A lounger's backrest is held by a prop whose bar, with 20 mm round ends, must lock at five places along the near side rail's inner face. Headward from the backrest's pivot the bar's centres are at 239, 315, 391, 467 and 543 mm, all 30 mm below it; with the back flat, the bar lies at 586 mm, 24 below. It pushes with up to 0.96 kN, headward and 25 degrees downward, must trail freely footward as the back rises, and must return to the 239 mm place if lifted beyond it. The flat backrest's underside is 14 mm below the pivot, the rail's lower edge 50 below, and a cross rail starts at 621 mm; a leg slides up inside the rail between 450 and 528 mm. Under the flat backrest the block that carries the prop hangs to 34 mm below the pivot from 321 to 299 mm, and from there its underside rises footward at 19 degrees to its end at 257 mm. At 69 degrees the backrest's tail, a flat face 19 mm behind the pivot, ending 44 past it, needs a stop. Outdoor use, 5,000 a year.

This is a saw-toothed acacia strip, 20 mm thick and about 616 mm long, routed from a sawn blank with the grain lengthwise. It is glued to the rail, with five countersunk screws, none where the leg slides in.

Each notch has a 10 mm root radius to fit the bar, an 85-degree flank on the headward side to take the push, and, except at the last, a 19-degree ramp on the other for trailing. The roots leave 10 mm of wood below. The shortest loaded tooth is about 31 mm long, so 0.87 kN along the grain gives 0.87 kN / (31 × 20 mm) = 1.4 MPa of shear.

After the last notch a 35-degree ramp rises to 1 mm under the flat backrest. A bar lifted too far lands on it and slides back. The foot end slopes at 64 degrees, so the tail meets its rounded lower corner, about 42 mm from the pivot, where the lever is long.

The part in FreeCAD (millimetres):

```python
"""Near rack.

x runs footward from the lounger's fold and y upward from the rail's top edge, so the backrest's pivot is at (-294, -26).
z = 0 is the middle of the thickness; the inner face is at z = -10.
"""

import FreeCAD as App
import Part
from FreeCAD import Vector
from math import cos, radians, sin, tan

NEAR = -1
EASE = 3  # radius of the lower corner at the foot end, which the backrest's tail meets
RAIL_H = 76
STILE_H = 40
PIVOT_X, PIVOT_DROP = -294, 26
STOP_ANGLE = 69  # here the stiles' tails meet the racks' ends, with the bar just past the last tooth
TAIL_REAR = -19
RACK_T, RACK_FROM = 20, -912
RACK_TOP, NOTCH_ROOT, REST_Y = -46, -66, -61  # the flat backrest's bar lies on the rest
CREST_Y = -STILE_H - 1  # the last ramp rises to just under the flat stile, so that the bar cannot swing over it
NOTCH_PITCH, NOTCHES = 76, 5
NOTCH_X = [-837 + i * NOTCH_PITCH for i in range(NOTCHES)]
RAMP, END_RAMP, FLANK = 19, 35, 85  # slopes of the teeth, and of the ramps before and after them
NOSE = 64  # slope of the foot end: the stile's tail meets it low down, far from the pivot
RACK_SCREWS = [(x - 22, -63) for x in (NOTCH_X[0], *NOTCH_X[2:], -340)]  # none over the leg's lap
PROP_X = -294
ARM_L = 292
BAR_TENON_D = 20
NOTCH_R, REST_X = BAR_TENON_D / 2, PIVOT_X + PROP_X - ARM_L
SCREW_HEAD = 7
SCREW_HOLE = 4


def rack_nose():
    """The x of the rack's lower corner at the foot end; rounded, it touches the stile's tail at STOP_ANGLE."""
    stop, rise = radians(STOP_ANGLE), PIVOT_DROP - RAIL_H + EASE
    centre = PIVOT_X + (TAIL_REAR - EASE - rise * cos(stop)) / sin(stop)
    return centre + EASE / tan(radians(NOSE / 2))


def rack_corners():
    """Saw teeth, each with a ramp and a steep flank that the bar bears on; a last ramp sends the bar back into the last notch."""
    def ramp_top(notch, root, slope, crest=RACK_TOP):
        toe = notch + NOTCH_R * tan(radians(slope / 2))
        return (toe + (crest - root) / tan(radians(slope)), crest, 2)

    def notch_corner(notch, slope):
        """Where flank and ramp would meet below the notch; rounded, they hold the bar's tenon."""
        lean = radians((slope - FLANK) / 2)
        reach = NOTCH_R / cos(radians((slope + FLANK) / 2))
        return (notch + reach * sin(lean), NOTCH_ROOT + NOTCH_R - reach * cos(lean), NOTCH_R)

    top = [
        (RACK_FROM, REST_Y, 2),
        (REST_X + NOTCH_R * tan(radians(END_RAMP / 2)), REST_Y, NOTCH_R),
        ramp_top(REST_X, REST_Y, END_RAMP),
    ]
    for notch in NOTCH_X:
        slope, crest = (END_RAMP, CREST_Y) if notch == NOTCH_X[-1] else (RAMP, RACK_TOP)
        heel = notch - NOTCH_R * tan(radians(FLANK / 2))
        top += [
            (heel - (RACK_TOP - NOTCH_ROOT) / tan(radians(FLANK)), RACK_TOP, 2),
            notch_corner(notch, slope),
            ramp_top(notch, NOTCH_ROOT, slope, crest),
        ]
    top += [(rack_nose() - (RACK_TOP + RAIL_H) / tan(radians(NOSE)), RACK_TOP, 2)]
    return [(RACK_FROM, -RAIL_H, 2), (rack_nose(), -RAIL_H, EASE), *reversed(top)]


side = NEAR

corners = rack_corners()
points = [Vector(x, y, -RACK_T / 2) for x, y, _ in corners]
outline = Part.makePolygon(points + points[:1])
rack = Part.Face(outline).extrude(Vector(0, 0, RACK_T))
for x, y, radius in corners:
    corner = Vector(x, y, 0)
    edge = min(rack.Edges, key=lambda e: e.CenterOfMass.distanceToPoint(corner))
    rack = rack.makeFillet(radius, [edge])

# the screws go in from the inner face
inward = Vector(0, 0, -side)
for x, y in RACK_SCREWS:
    start = Vector(x, y, side * RACK_T / 2)
    rack = rack.cut(Part.makeCylinder(SCREW_HOLE / 2, RACK_T, start, inward))
    rack = rack.cut(Part.makeCone(SCREW_HEAD / 2, 0, SCREW_HEAD / 2, start, inward))

result = rack
Part.show(result)
```
